A headlamp switch needs a slider that moves its contact bridge from one rivet to another. It runs on a flat board, in a channel 16 mm wide, open at both ends, with its ceiling 4.75 mm above the board. Measured from the point under the rocker's pin, rivet heads stand 0.3 mm proud of the board between 7 and 17 mm along the channel. The rocker's finger, 5.4 mm thick with a tapered tip, comes down through the ceiling at that point. It tilts 12 degrees each way about the pin, 11.7 mm above the board, and must move the slider 1.9 mm each way. The bridge measures 12 mm across the channel, 6 mm along it and 2.2 mm high, and is centred 12 mm from the datum when the slider is in mid-travel. A spring of 3.6 mm diameter, 2.9 mm long when fitted, presses it on the rivets with about 2 N. The parts are greased, and 200,000 sliders are wanted yearly.

Small forces and constant sliding call for acetal, moulded with its parting line at the underside and gated at one end, clear of the sliding faces.

The slider is 15.6 mm wide, for 0.2 mm of play a side, and 4.1 mm high. Its foot runs 0.5 mm above the board, so it clears the proud rivets by 0.2 mm.

The finger's window is 5.3 mm long at the foot, where the finger tapers, and flares by 12 degrees to 7.0 mm at the top. The tilted finger thus fits closely at both ends of its swing, with little lost motion.

The bridge lies in a pocket of 12.4 x 6.4 mm, free to rise and tilt on its spring. A 3.9 mm bore above it seats the spring 3.7 mm above the board and leaves a 0.9 mm roof. Pockets 2.6 mm deep, beside and behind the window, core the thicker places.

CAD program (FreeCAD, mm):

```python
"""Beam carrier."""

from math import radians, tan
import FreeCAD as App
import Part
from FreeCAD import Vector

DRAFT = 1
PLAY = 0.2
BRIDGE_L = 12
BRIDGE_W = 6
BRIDGE_H = 2.2
BRIDGE_T = 0.5
PROUD = 0.3
CARRIER_FOOT, CARRIER_TOP, SPRING_SEAT = PROUD + PLAY, 4.6, 3.7
ROCK = 12
FINGER_D = 5.4
FRAME_W = 20
FRAME_WALL = 2
BEAM_BRIDGE = 12
CARRIER_FRONT = -5.4
SPRINGS = {"contact": (0.35, 3.6, 3, 4.6, SPRING_SEAT - PROUD - BRIDGE_T)}


def slope(angle):
    return tan(radians(angle))


def polygon(points):
    return Part.makePolygon([Vector(*p) for p in points + points[:1]])


def rectangle(length, width, z):
    x, y = length / 2, width / 2
    return polygon([(-x, -y, z), (x, -y, z), (x, y, z), (-x, y, z)])


def bridge_pocket(x):
    """Room in a carrier's underside for a bridge and its spring."""
    spring = Part.makeCylinder((SPRINGS["contact"][1] + 0.3) / 2, SPRING_SEAT, Vector(x, 0, 0))
    length, width = BRIDGE_W + 2 * PLAY, BRIDGE_L + 2 * PLAY
    bridge = Part.makeBox(length, width, PROUD + BRIDGE_H + 0.3, Vector(x - length / 2, -width / 2, 0))
    return spring.fuse(bridge)


height = CARRIER_TOP - CARRIER_FOOT
carrier_back = BEAM_BRIDGE + BRIDGE_W / 2 + 1.5
carrier_side = (FRAME_W - 2 * FRAME_WALL - 2 * PLAY) / 2
corner = 1
inset = height * slope(DRAFT)

# two drafted blocks form a cross, quarter cones fill its corners
front, back, side = CARRIER_FRONT + corner, carrier_back - corner, carrier_side - corner
lengthwise = Part.Face(polygon([
    (CARRIER_FRONT, -side, CARRIER_FOOT),
    (carrier_back, -side, CARRIER_FOOT),
    (carrier_back - inset, -side, CARRIER_TOP),
    (CARRIER_FRONT + inset, -side, CARRIER_TOP),
])).extrude(Vector(0, 2 * side, 0))
crosswise = Part.Face(polygon([
    (front, -carrier_side, CARRIER_FOOT),
    (front, carrier_side, CARRIER_FOOT),
    (front, carrier_side - inset, CARRIER_TOP),
    (front, -carrier_side + inset, CARRIER_TOP),
])).extrude(Vector(back - front, 0, 0))
corners = []
for x, y, angle in [(back, side, 0), (front, side, 90), (front, -side, 180), (back, -side, 270)]:
    centre = Vector(x, y, CARRIER_FOOT)
    cone = Part.makeCone(corner, corner - inset, height, centre, Vector(0, 0, 1), 90)
    corners.append(cone.rotated(centre, Vector(0, 0, 1), angle))
carrier = lengthwise.multiFuse([crosswise] + corners).removeSplitter()

# the finger's window
flare = height * slope(ROCK)
window = Part.makeLoft([
    rectangle(FINGER_D - 0.1, FINGER_D + 0.7, CARRIER_FOOT),
    rectangle(FINGER_D - 0.1 + 2 * flare, FINGER_D + 0.7 + flare / 4, CARRIER_TOP),
], True)

# coring
x0, x1, x2 = CARRIER_FRONT + 1.4, FINGER_D - 0.6, BEAM_BRIDGE - BRIDGE_W / 2 - 1.6
y0, y1 = FINGER_D - 1, FINGER_D + 1
outline = [(x0, y0), (x0, y1), (x2, y1), (x2, -y1), (x0, -y1), (x0, -y0), (x1, -y0), (x1, y0)]
coring = Part.Face(polygon([(x, y, CARRIER_FOOT) for x, y in outline])).extrude(Vector(0, 0, 2.6))
# upright edges at both ends, not those at x1
ends = [e for e in coring.Edges if e.BoundBox.ZLength > 1 and abs(e.CenterOfMass.x - x1) > 0.1]
coring = coring.makeFillet(0.5, ends)

result = carrier.cut(window).cut(bridge_pocket(BEAM_BRIDGE)).cut(coring).removeSplitter()
Part.show(result)
```
